Both tanks of the rig, one for hydraulic oil and one for diesel, have a round hand hole in the lid for cleaning. I need one lid for that hole that fits either tank, so 60 a year.

The hole is 180 in diameter. Round it, the 8 mm tank top has six M8 threads right through it, evenly spaced on a circle of 220. A 3 mm rubber gasket lies between, 250 outside, and should be squeezed to about 2.5. The tanks are vented, so there is no pressure beyond the splash of a moving machine. The bolts are 16 long, set with thread locker, and must not bottom or drip. Mechanics will open it with ordinary spanners, in dust and wet.

With only splash to hold back, the cover has to stay flat between its bolts and little more. A laser-cut disc of 6 mm S235, painted, does that without a flange or a pressed rim.

It is 250 in diameter, flush with the gasket, which leaves 15 from each bolt's centre to the edge. Six 9 mm holes on the 220 circle clear the M8 bolts. They are 110 apart, a short span for 6 mm steel on soft rubber. Between the hole's edge and the bolt holes, 15.5 mm of gasket seals all round.

The thickness also suits the bolt: 16 − 6 − 2.5 leaves 7.5 in the 8 mm lid, nearly the full thread without coming through. The gasket can't stop oil or diesel that climbs these open threads from below; the thread locker does, and must be renewed each time the cover has been off. As the pattern is regular, the cover fits in any of six positions and either way up.

CAD program (CadQuery, mm):

```python
"""Tank cover."""

import cadquery as cq

HAND_HOLE_PCD = 220
HAND_HOLE_BOLTS = 6
CLEAR = {3: 3.2, 6: 6.6, 8: 9, 10: 11, 12: 13.5, 16: 17.5, 20: 22, 24: 26}

t = 6

result = (
    cq.Workplane("XY")
    .circle(HAND_HOLE_PCD / 2 + 15)
    .polarArray(HAND_HOLE_PCD / 2, 0, 360, HAND_HOLE_BOLTS)
    .circle(CLEAR[8] / 2)
    .extrude(t / 2, both=True)
)
```
